- Lower half of a children's drawing robot's body; it carries everything else. Millimetres; z from the table, x and y from the upright axis, front at −y.
- Upper half: meets it at z 56, 110 across. Pad underneath: 59 × 1.
- Four 2.2 screws from below, at (±36, −22.5) and (±22.5, 36), clamp the upper half onto a deck with its underside at z 73, which has a 4.8 socket, 0.8 deep, round each screw. A lifting carriage passes these places with holes of 8.4 at z 46 and 8.2 at z 60.
- Two 3 mm steel columns stand at (0, −40) and (0, 7), feet at z 11; the deck guides their tops.
- Motor bracket: sole at z 8, with the same sockets round its screws at (±10, −10).
- Charge board: underside at z 20.8, screws at (±10.5, 36). Its rear edge is at y 48; the USB-C socket's mouth stands in the wall's opening, at z 24; 2.6 lamp at x 11, z 25.
- A loose ring rests at z 37, between radii 44 and 51.8, with lugs 11 across at the four screws' places, each with a hole of 7.8.
- Arms swing out at both sides, y −26 to 34, above z 47.5.
- 0.75 m falls; 100,000 a year.

One ABS moulding can hold all these places true to each other, so I make the bowl and its supports in one piece, with a 2 mm wall. The deck sits 17 mm above the rim, so four hollow wells rise to it through the carriage's holes. They are 6.8 mm across at the top and taper by 0.55° inside and out, which keeps their wall near 1.1 mm over the whole height. The screw heads bear on a 1.6 mm floor at the top.

Thin webs tie the wells to the bowl, and their tops at z 37 carry the loose ring. Each column is pressed 12 mm deep into a 2.96 mm bore, which holds its foot; the deck steadies its top. Behind the charge port the wall is flat and 1.2 mm thick, with a recess outside for the plug's body. Ribs from the board's bosses to the wall take the plug's push and pull. A 2 mm lip locates the upper half. A slide forms the port and the lamp's hole.

The model, in CadQuery:

```python
"""Lower shell."""

import math
import cadquery as cq

DRAFT = 0.6
WALL = 2
PLATE = 1.8
PILOT_D = 1.7
CLEAR_D = 2.6
BOSS_D = 4.4
SOCKET_H = 0.8
BODY_R = 55
SEAM_Z = 56
SEAM_GAP = 0.15
LIP_H = 2
PAD_T = 1
BOWL = [(30, PAD_T), (35, 2.6), (40, 5.2), (44, 8.4), (47, 12), (49.5, 16.2), (51.6, 21.5), (53, 28), (54, 36), (54.7, 46), (BODY_R, SEAM_Z - SEAM_GAP)]  # radius, height
WINDOW_Y = (-26, 34)
WINDOW_Z = (47.5, 65)
WINDOW_R = 1.5
WINDOW_DRAFT = 3
WELL_R, WELL_ANGLES, WELL_D = 42.5, (-32, 58), 4.6  # the shell screws' wells
WELL_OUT = 6.8
WELL_FLOOR = 1.6
WELL_DRAFT = 0.55
PORT_Z, PORT_WALL, PORT_SIZE, PORT_RECESS = 24, (48.4, 49.6), (9.6, 4, 0.8), (14, 8.4)  # takes a USB Type-C plug
LAMP_AT = (11, 25)
LAMP_D = 2.6
FLANGE_Z = (37, 39)
DECK_Z = 73
COLUMN_D = 3
COLUMN_Z = 11
COLUMN_Y = (-40, 7)
LIFT_MOTOR_Y = -17
BRACKET_Z = 8
BRACKET_SCREW = (10, -10)
BOARD_T = 1.6
CHARGE_X = 14
CHARGE_SCREW = (10.5, 36)
CHARGE_Z = PORT_Z - 2 * BOARD_T
DECK_TOP = DECK_Z + PLATE


def lean(high, draft=DRAFT):
    return abs(high) * math.tan(math.radians(draft))


def polar(r, degrees):
    return r * math.cos(math.radians(degrees)), r * math.sin(math.radians(degrees))


def both_sides(*points):
    return [(side * x, y) for x, y in points for side in (1, -1)]


def at(points, solid):
    """Copies of a solid, one at each point."""
    return cq.Workplane("XY").pushPoints(points).eachpoint(lambda loc: solid.moved(loc))


def pin(d, start, end):
    """A plain cylinder along z."""
    return cq.Solid.makeCylinder(d / 2, abs(end - start), cq.Vector(0, 0, min(start, end)))


def post(d, root, tip, draft=DRAFT):
    """A drafted post or hole along z, d across at its tip."""
    direction = cq.Vector(0, 0, 1 if tip > root else -1)
    return cq.Solid.makeCone(d / 2 + lean(tip - root, draft), d / 2, abs(tip - root), cq.Vector(0, 0, root), direction)


def bore(d, mouth, end, lead=0.3, angle=45):
    """A core pin's hole along z, with a lead-in at its mouth."""
    return pin(d, mouth, end).fuse(post(d, mouth, mouth + math.copysign(lead, end - mouth), angle))


def pilot(mouth, end):
    """A drafted hole along z for a tapping screw, with a lead-in."""
    hole = post(PILOT_D - 2 * lean(abs(end - mouth) - 3), mouth, end)
    return hole.fuse(post(PILOT_D, mouth, mouth + math.copysign(0.3, end - mouth), 45))


def rib(x, y, root, tip, draft=DRAFT):
    """A drafted block or pocket along z, from x[0] to x[1] and y[0] to y[1] at its tip."""
    ends = [
        cq.Wire.makePolygon(
            [cq.Vector(x[0] - g, y[0] - g, z), cq.Vector(x[1] + g, y[0] - g, z), cq.Vector(x[1] + g, y[1] + g, z), cq.Vector(x[0] - g, y[1] + g, z)],
            close=True,
        )
        for z, g in ((root, lean(tip - root, draft)), (tip, 0))
    ]
    return cq.Solid.makeLoft(ends, True)


def window():
    """The side windows, which open at the seam."""
    (front, rear), (low, high) = WINDOW_Y, WINDOW_Z
    more = lean(high - SEAM_Z, WINDOW_DRAFT)
    corners = [(front, low), (rear, low), (rear + more, SEAM_Z), (rear, high), (front, high), (front - more, SEAM_Z)]
    return (
        cq.Workplane("YZ", origin=(-BODY_R - 1, 0, 0))
        .polyline(corners)
        .close()
        .extrude(2 * (BODY_R + 1))
        .edges("|X and (<Z or >Z)")
        .fillet(WINDOW_R)
    )


def rear_plane(y, z, x=0):
    """An upright plane that looks to the rear."""
    return cq.Plane(origin=(x, y, z), xDir=(-1, 0, 0), normal=(0, 1, 0))


WELLS = both_sides(*[polar(WELL_R, angle) for angle in WELL_ANGLES])
COLUMNS = [(0, y) for y in COLUMN_Y]


def bowl(wall=0):
    """The lower shell's outer body, or with a wall the room in it."""
    points = []
    for k, (r, z) in enumerate(BOWL):
        (r0, z0), (r1, z1) = BOWL[max(k - 1, 0)], BOWL[min(k + 1, len(BOWL) - 1)]
        slope = 0 if k == 0 else math.pi / 2 if k == len(BOWL) - 1 else math.atan2(z1 - z0, r1 - r0)
        points.append((r - wall * math.sin(slope), z + wall * math.cos(slope)))
    return (
        cq.Workplane("XZ")
        .moveTo(0, points[0][1])
        .lineTo(*points[0])
        .spline(points[1:], tangents=[(1, 0.25), (0.02, 1)], includeCurrent=True)
        .lineTo(0, points[-1][1])
        .close()
        .revolve(360, (0, 0, 0), (0, 1, 0))
    )


def port():
    """The opening for the charge socket's mouth."""
    width, height, radius = PORT_SIZE
    return cq.Workplane(rear_plane(PORT_WALL[0] - 1, PORT_Z)).rect(width, height).extrude(3).edges("|Y").fillet(radius)


rim, inside, floor = SEAM_Z - SEAM_GAP, BODY_R - WALL, PAD_T + WALL

# what stands in the bowl is taken out of its room
room = (
    bowl(WALL)
    .cut(at(WELLS, post(WELL_OUT, 0, DECK_Z, WELL_DRAFT)))
    .cut(at(COLUMNS, post(COLUMN_D + 3.2, 0, COLUMN_Z + 12)))
    .cut(at(both_sides(BRACKET_SCREW), post(BOSS_D + 0.2, 0, BRACKET_Z + SOCKET_H - 0.1)))
)
for ends in ((LIFT_MOTOR_Y - BRACKET_SCREW[1], -1.5), (1.5, 4)):  # the motor bracket stands on these
    room = room.cut(at(both_sides(BRACKET_SCREW), rib((-0.6, 0.6), ends, 0, BRACKET_Z)))
room = (
    room.cut(at(both_sides(CHARGE_SCREW), post(BOSS_D, 0, CHARGE_Z)))
    .cut(at(both_sides(CHARGE_SCREW), rib((-0.5, 0.5), (1.5, BODY_R - CHARGE_SCREW[1]), 0, CHARGE_Z - 1)))  # takes the push and pull of the charging plug
    .cut(cq.Workplane(obj=rib((-CHARGE_X, CHARGE_X), (PORT_WALL[0], BODY_R), 10, PORT_Z + 5.6)))  # flat wall behind the charge port
)
web = rib((WELL_R + WELL_D / 2 + 0.6, BODY_R), (-0.45, 0.45), 0, FLANGE_Z[0])
for angle in WELL_ANGLES:  # webs tie the wells to the wall, and the loose ring lies on them
    for turn in (angle, 180 - angle):
        room = room.cut(cq.Workplane(obj=web.moved(cq.Location(cq.Vector(0, 0, 0), cq.Vector(0, 0, 1), turn))))

lip = (
    cq.Workplane("XZ")
    .polyline([(inside, rim), (inside + 0.9, rim), (inside + 0.85, rim + LIP_H), (inside, rim + LIP_H)])
    .close()
    .revolve(360, (0, 0, 0), (0, 1, 0))
)

shell = (
    bowl()
    .cut(room)
    .union(lip)
    .cut(window())
    .union(at(WELLS, post(WELL_OUT, WINDOW_Z[0] - 1, DECK_Z, WELL_DRAFT)))
    .union(at(WELLS, post(BOSS_D + 0.2, DECK_Z, DECK_Z + SOCKET_H - 0.1)))
    .cut(at(WELLS, post(WELL_D, 0, DECK_Z - WELL_FLOOR, WELL_DRAFT)))
    .cut(at(WELLS, pin(CLEAR_D, DECK_Z - WELL_FLOOR, DECK_TOP)))
    .cut(at(COLUMNS, bore(COLUMN_D - 0.04, COLUMN_Z + 12, COLUMN_Z)))
    .cut(at(COLUMNS[:1], post(COLUMN_D - 1, COLUMN_Z, COLUMN_Z - 3.2)))  # cored out under the column
    .cut(at(COLUMNS[1:], post(COLUMN_D + 0.4, 0, COLUMN_Z - 1.5)))  # cored out under the pad
    .cut(at(both_sides(BRACKET_SCREW), pilot(BRACKET_Z + SOCKET_H - 0.1, floor)))
    .cut(at(both_sides(CHARGE_SCREW), pilot(CHARGE_Z, CHARGE_Z - 9)))
    .cut(cq.Workplane(rear_plane(PORT_WALL[1], PORT_Z)).slot2D(*PORT_RECESS).extrude(6, taper=-2))
    .cut(port())
    .cut(
        cq.Workplane(rear_plane(PORT_WALL[0] - 1, LAMP_AT[1], LAMP_AT[0]))
        .circle((LAMP_D + 0.1) / 2)
        .extrude(BODY_R - PORT_WALL[0] + 1)
    )
)

result = shell
```
